We need a thread for each of the eight M4 screws that hold a robot's plastic cover to its lower shell; that makes 4,000 a year. The screw comes from above. Its axis is the datum, and the shell's outer wall is 9.7 mm away from it.

A slot runs in through that wall, 11.4 wide and 4.2 high, and ends in a half-round of R5.7 about the axis. Small moulded ribs on its sides leave 10.84 between them. Above the slot is solid PC-ABS with a 4.5 hole; the screw's tip passes right through the slot. Each screw is tightened to 0.3 N m, which pulls with about 400 N.

The part must stay in when the cover is off, must not show beyond the wall, and must come out again if a thread is damaged. Indoor use.

A steel thread outlasts one cut in plastic when the cover comes off for service. The plate is 4 mm S235, laser-cut, tapped M4 and blackened.

It is 11 wide, so the slot's ribs are squeezed by 0.08 a side and hold it in. Its inner end is round, like the slot, and brings the thread under the screw. The outer end lies 9.5 from the axis, just inside the wall.

Pulled up by the screw, it bears on about 123 mm² of plastic: 400 / 123 = 3.3 MPa, low enough for PC-ABS under lasting load. Four millimetres hold nearly six turns of thread.

A T-shaped notch in the outer end is meant for a hook when the plate has to come out. It runs through the full thickness and is cut with the outline: a neck 2 wide and 1.5 long from the outer end, then a crossbar 5 wide and 2 long. A small hook goes in upright and is turned behind a shoulder, which is 1.5 wide. A plain slot with sides that run straight out would give the hook nothing to catch behind, and the laser can't cut a blind slot in the plate's edge. The notch takes 13 mm² of the bearing face, which the 123 mm² above already leave out.

The part in FreeCAD (millimetres):

```python
"""Nut plate."""

import FreeCAD as App
import Part
from FreeCAD import Vector

SCREW_INSET = 10
NUT_PLATE_W = 11
NUT_PLATE_T = 4
NUT_PLATE_SUNK = 0.5
PICK_NECK_L, PICK_NECK_W = 1.5, 2
PICK_BAR_L, PICK_BAR_W = 2, 5  # a hook is turned behind its shoulders

reach = SCREW_INSET - NUT_PLATE_SUNK
r = NUT_PLATE_W / 2
neck_x = reach - PICK_NECK_L
bar_x = neck_x - PICK_BAR_L

# T-shaped notch, cut with the outline
points = [
    Vector(0, -r, 0),
    Vector(reach, -r, 0),
    Vector(reach, -PICK_NECK_W / 2, 0),
    Vector(neck_x, -PICK_NECK_W / 2, 0),
    Vector(neck_x, -PICK_BAR_W / 2, 0),
    Vector(bar_x, -PICK_BAR_W / 2, 0),
    Vector(bar_x, PICK_BAR_W / 2, 0),
    Vector(neck_x, PICK_BAR_W / 2, 0),
    Vector(neck_x, PICK_NECK_W / 2, 0),
    Vector(reach, PICK_NECK_W / 2, 0),
    Vector(reach, r, 0),
    Vector(0, r, 0),
]
edges = [Part.LineSegment(a, b).toShape() for a, b in zip(points, points[1:])]
edges.append(Part.Arc(points[-1], Vector(-r, 0, 0), points[0]).toShape())
outline = Part.Face(Part.Wire(edges))

plate = outline.extrude(Vector(0, 0, NUT_PLATE_T))
plate = plate.cut(Part.makeCylinder(2, NUT_PLATE_T))  # M4

result = plate
Part.show(result)
```
